Needed: 3,000 a year. The part ends a foam wing stub and receives a removable motor arm, pushed on by hand without tools.

Datum: the arm's centre plane (x = 0, body at negative x); z up from the floor, y from the wing's chord; mm.
- Arm root: slot-shaped, z 139 to 252, end radius 21.
- Body tube: 10 diameter at y 2, z 219, fixed here. Wing tube: 8 diameter at y 0.5, z 158, slides in. Both end near x −29 or run on into the body.
- Wing skin: up to 15 above and 10 below the chord.
- Two three-pin plugs, 12 x 5.4 and 7.5 long, at y 2, z 186 and 200, facing the arm.
- Arm catches: openings 7.6 x 4.2 at y 1.5, z 170.5 and 232.5, with an edge to grip 6 from the datum plane.
- Landing twists the arm by 5.2 N m about the tubes; thrust pulls it outward with 3 N.
- Sun, 0 to 40 °C.

Twist is the main load. Across tubes 61 mm apart, 5.2 N m makes 85 N at each. The 8 mm tube has some 6.8 mm of bore, over which that averages 85 / (8 x 6.8) = 1.6 MPa. But the bore widens by 1° a side toward the arm, so the tube bears mostly near its end. Even on 1 mm that would be 85 / (8 x 1) = 11 MPa, against some 40 MPa for injection-moulded ASA, which also stands the sun.

The part is a C-shaped rim round the arm's root, with a 0.25 mm gap and a 1.4 mm wall. Two flanges embrace the foam wing stub and spread the load into it by glue. The fixed tube's boss is 13.8 mm across and ribbed to the flanges. Its bore is 0.1 mm over the tube for glue and the sliding bore 0.2 mm, both at their tight ends.

Two snap hooks, 7 mm wide and on average 2.5 mm thick, reach into the arm. A 0.8 mm barb on some 16 mm of length strains them by 1.5 x 2.5 x 0.8 / 16² = 1.2%. Sloping backs let a firm pull free them: bending one takes 7 x 2.5² x 2000 x 0.012 / (6 x 16) = 11 N, which a 50° back and a friction of 0.3 turn into a pull of 25 N. The two let go at about 50 N, far above the 3 N of thrust. They draw the arm onto two small pads. The plugs sit against shoulders, so mating can't push them back.

The model, in CadQuery:

```python
"""Left socket."""

import math
import cadquery as cq

ARM_X = 235  # centre plane of each arm, and the seam between body and outer wing
LEAD_Z, LEAD_SWEEP = 276, 11.3  # leading edge at the arm
TRAIL_Z, TRAIL_SWEEP = 100.7, 0.9  # trailing edge at the arm
TRAIL_LAND = 1.5  # half the thickness of the trailing edge
CURL_X = 556
WING_ROOT, WING_TIP = (17, 10.5), (8, 7.3)  # thickness above and below the chord, at x = 90 and at the curl
WING_ROOT_X = 90
ROOT_Z0, ROOT_Z1, ROOT_R = 139, 252, 21  # the arm's root, a slot-shaped block through the wing
RIM_R = 30  # the rim round it
MAIN_SPAR, WING_SPAR = (2, 219, 10), (0.5, 158, 8)  # y, z, diameter of the carbon tubes
SPAR_PLAY, SPAR_GLUE = 0.2, 0.1  # a bore over its tube, where it slides and where it is glued
SEAM, WEB = 0.25, 1.4  # gap at the seams; the rims' wall
FLANGE_SUNK, FLANGE_PROUD = 0.5, 0.85  # a rim's flanges lie so far under and over the wing's skin
RIM_RIB, SPAR_BOSS = 1.2, 13.8  # ribs tie the main spar's boss to the flanges; in the socket, which takes the arm's twist, it joins the plugs' block
HOOK_ZS, HOOK_Y, HOOK_W, HOOK_T, HOOK_BARB = (170.5, 232.5), 1.5, 7, 2.3, 0.8  # snap hooks, strained by 1% as they go in
CATCH_X, HOOK_TIP_X, HOOK_WAY, HOOK_BACK = 6, 1.5, 4.2, 50  # the barbs' backs slope, so that a pair lets go at about 50 N
HOOK_DRAW, SEAT_ZS = 0.35, (176.8, 209.5)  # the barbs are drawn so far into their catches, and pull the arm onto two pads
PLUG_ZS = {1: 200, -1: 186}
PLUG_Y = 2
PLUG_W = 12
PLUG_T = 5.4
PLUG_FEMALE = 7.5
PLUG_SHROUD = 0.7


def tan(degrees):
    return math.tan(math.radians(degrees))


def steps(first, last, count):
    return [first + (last - first) * k / count for k in range(count + 1)]


def spline(points):
    return cq.Edge.makeSpline([cq.Vector(*p) for p in points], parameters=[float(k) for k in range(len(points))])


def naca(c):
    """Thickness of a NACA four-digit aerofoil at the share c of its chord; 1 at its thickest."""
    return 2.969 * math.sqrt(c) - 1.26 * c - 3.516 * c**2 + 2.843 * c**3 - 1.036 * c**4


def lead(x):
    return LEAD_Z - (x - ARM_X) * tan(LEAD_SWEEP)


def trail(x):
    return TRAIL_Z - (x - ARM_X) * tan(TRAIL_SWEEP)


def wing_sizes(x):
    """Thickness above and below the chord."""
    share = (x - WING_ROOT_X) / (CURL_X - WING_ROOT_X)
    return [a + (b - a) * share for a, b in zip(WING_ROOT, WING_TIP)]


def wing_skin(x, z):
    """How far the wing's skin lies above and below its chord."""
    c = (lead(x) - z) / (lead(x) - trail(x))
    return [(t - 0.3 * TRAIL_LAND) * naca(c) + TRAIL_LAND * c for t in wing_sizes(x)]


def rod(x0, x1, y, z, d, draft):
    """A round bar along x, of diameter d at its start; it widens toward its end."""
    length = x1 - x0
    return cq.Solid.makeCone(d / 2, d / 2 + length * tan(draft), length, cq.Vector(x0, y, z), cq.Vector(1, 0, 0))


def prism(y, z, width, height, radius, floor, mouth, draft, grow=0.0):
    """A pocket or pad that widens by its draft from floor to mouth."""
    depth = mouth - floor
    body = cq.Workplane("YZ", origin=(floor, y, z))
    for offset, more in ((0, grow), (depth, grow + abs(depth) * tan(draft))):
        a, b, r = width / 2 + more, height / 2 + more, radius + more
        body = (
            body.workplane(offset=offset)
            .moveTo(r - a, -b)
            .lineTo(a - r, -b)
            .tangentArcPoint((r, r))
            .lineTo(a, b - r)
            .tangentArcPoint((-r, r))
            .lineTo(r - a, b)
            .tangentArcPoint((-r, -r))
            .lineTo(-a, r - b)
            .tangentArcPoint((r, -r))
            .close()
        )
    return body.loft(ruled=True)


def root_edge(radius):
    """The slot-shaped block round the arm's root, through the wing."""
    return (
        cq.Workplane("XZ", origin=(0, 0, (ROOT_Z0 + ROOT_Z1) / 2))
        .slot2D(ROOT_Z1 - ROOT_Z0 + 2 * (radius - ROOT_R), 2 * radius, 90)
        .extrude(20, both=True)
    )


def skin_band(x, skin):
    """A section of the wing over the length of the rim; skin(x, z) gives its thickness above and below."""
    heights = steps(ROOT_Z0 - 13, ROOT_Z1 + 11, 14)
    upper = [(x, skin(x, z)[0], z) for z in heights]
    lower = [(x, -skin(x, z)[1], z) for z in heights[::-1]]
    return cq.Wire.assembleEdges([
        spline(upper),
        cq.Edge.makeLine(cq.Vector(*upper[-1]), cq.Vector(*lower[0])),
        spline(lower),
        cq.Edge.makeLine(cq.Vector(*lower[-1]), cq.Vector(*upper[0])),
    ])


def tongue():
    """The foam that stands between a rim's flanges. It is drafted for the rim's core."""
    def skin(x, z):
        return [t - FLANGE_SUNK - (RIM_R + x) * tan(0.7) for t in wing_skin(ARM_X + x, z)]
    return cq.Workplane(obj=cq.Solid.makeLoft([skin_band(x, skin) for x in (2, -RIM_R - 2)], True))


def collar():
    def skin(x, z):
        return [t + FLANGE_PROUD - x * tan(0.7) for t in wing_skin(ARM_X + x, z)]
    return cq.Workplane(obj=cq.Solid.makeLoft([skin_band(x, skin) for x in (-RIM_R - 2, RIM_R + 2)], True))


def hook_loft(z, rows):
    """A bar through rectangles, each given by its x, half its width, and its low and high side over the hook's face."""
    face = z + HOOK_WAY / 2 - 0.1
    return cq.Solid.makeLoft([
        cq.Wire.makePolygon(
            [cq.Vector(-x, HOOK_Y + a * w, face + h) for a, h in ((-1, low), (1, low), (1, high), (-1, high))],
            close=True,
        )
        for x, w, low, high in rows
    ], True)


def hook(z):
    """The blank of a snap hook, whose barb points to +z."""
    peak = HOOK_BARB + 0.1
    rows = [(ROOT_R + 1, peak + 0.3, -HOOK_T - 0.75), (CATCH_X + HOOK_DRAW - 1.3, peak, -HOOK_T + 0.06), (HOOK_TIP_X, -0.4, -HOOK_T + 0.3)]
    return hook_loft(z, [(x, HOOK_W / 2 - (ROOT_R + 1 - x) * tan(1), back, top) for x, top, back in rows])


def hook_window(z):
    """The way for the steel that forms a hook's face and its barb's back, which slopes so that a firm pull frees it."""
    rows = ((CATCH_X + HOOK_DRAW - (HOOK_BARB + 0.4) / tan(HOOK_BACK), HOOK_BARB + 0.4, 2.1, 0.1), (CATCH_X + HOOK_DRAW, 0, 2.12, 0.12), (ROOT_R + 4, -0.38, 2.5, 0.5))
    return hook_loft(z, [(x, HOOK_W / 2 + more, low, high) for x, low, high, more in rows])


def rim_spars():
    """(y, z, diameter) of a rim's bores: its own tube is glued in, the other slides in."""
    return [(y, z, d + play) for (y, z, d), play in ((MAIN_SPAR, SPAR_GLUE), (WING_SPAR, SPAR_PLAY))]


def rim_bores():
    """The holes that a rim's cavity forms: for both tubes and for the phase plugs with a shoulder behind each."""
    front, end = -(ROOT_R - 3), -RIM_R
    bores = [rod(end, front, y, z, d, 1) for y, z, d in rim_spars()]
    shoulder = -(ROOT_R + SEAM + PLUG_FEMALE)
    for z in PLUG_ZS.values():
        bores.append(prism(PLUG_Y, z, PLUG_T, PLUG_W, 1, shoulder, front, 0.8, grow=0.02))
        # the way out for a plug's wires, narrower than its body, so that a shoulder stays behind it
        bores.append(prism(PLUG_Y, z, PLUG_T - 2 * PLUG_SHROUD, PLUG_W - 2 * PLUG_SHROUD, 0.6, end, front, 0.8))
    return bores


def rim_room():
    """The hollow between the flanges, round the bosses and ribs."""
    inside, end = -(ROOT_R - 0.5), -(RIM_R - 0.4)
    room = tongue().cut(root_edge(ROOT_R + SEAM + WEB))
    y, z, _ = MAIN_SPAR
    room = room.cut(rod(end, inside, y, z, SPAR_BOSS, 1.5))
    room = room.cut(prism(y, z, 40, RIM_RIB, 0.3, end + 0.3, inside, 1))
    y, z, d = WING_SPAR
    half = d / 2 + 1.2
    room = room.cut(prism((y + half - 15) / 2, z, y + half + 15, 2 * half, half - 0.1, end, inside, 1.5))
    room = room.cut(prism(PLUG_Y, sum(PLUG_ZS.values()) / 2, PLUG_T + 2.6, PLUG_ZS[1] - PLUG_ZS[-1] + PLUG_W + 2.6, 0.4, end, inside, 1))
    return room.cut(prism(PLUG_Y, (PLUG_ZS[1] + MAIN_SPAR[1]) / 2, 2 * RIM_RIB, MAIN_SPAR[1] - PLUG_ZS[1], 0.3, end + 0.3, inside, 1))


def make_left_socket():
    """A C-shaped rim: the body's socket."""
    half_space = cq.Workplane("XY", origin=(-40, 0, 200)).box(40 - SEAM, 40, 200, centered=(False, True, True))
    part = (
        root_edge(RIM_R)
        .intersect(half_space)
        .intersect(collar())
        .cut(root_edge(ROOT_R + SEAM))
        .cut(rim_room())
    )
    for z in HOOK_ZS:
        part = part.union(hook(z))
    for z in SEAT_ZS:
        part = part.union(prism(HOOK_Y, z, HOOK_W, 2.5, 0.4, -ROOT_R, -(ROOT_R + 1), 3))
    for bore in rim_bores():
        part = part.cut(bore)
    for z in HOOK_ZS:
        part = part.cut(hook_window(z))
    for y, z, d in rim_spars():
        part = part.cut(rod(-(ROOT_R + 1.2), -(ROOT_R - 3), y, z, d + 0.14, 12))
    return part


result = make_left_socket()
```
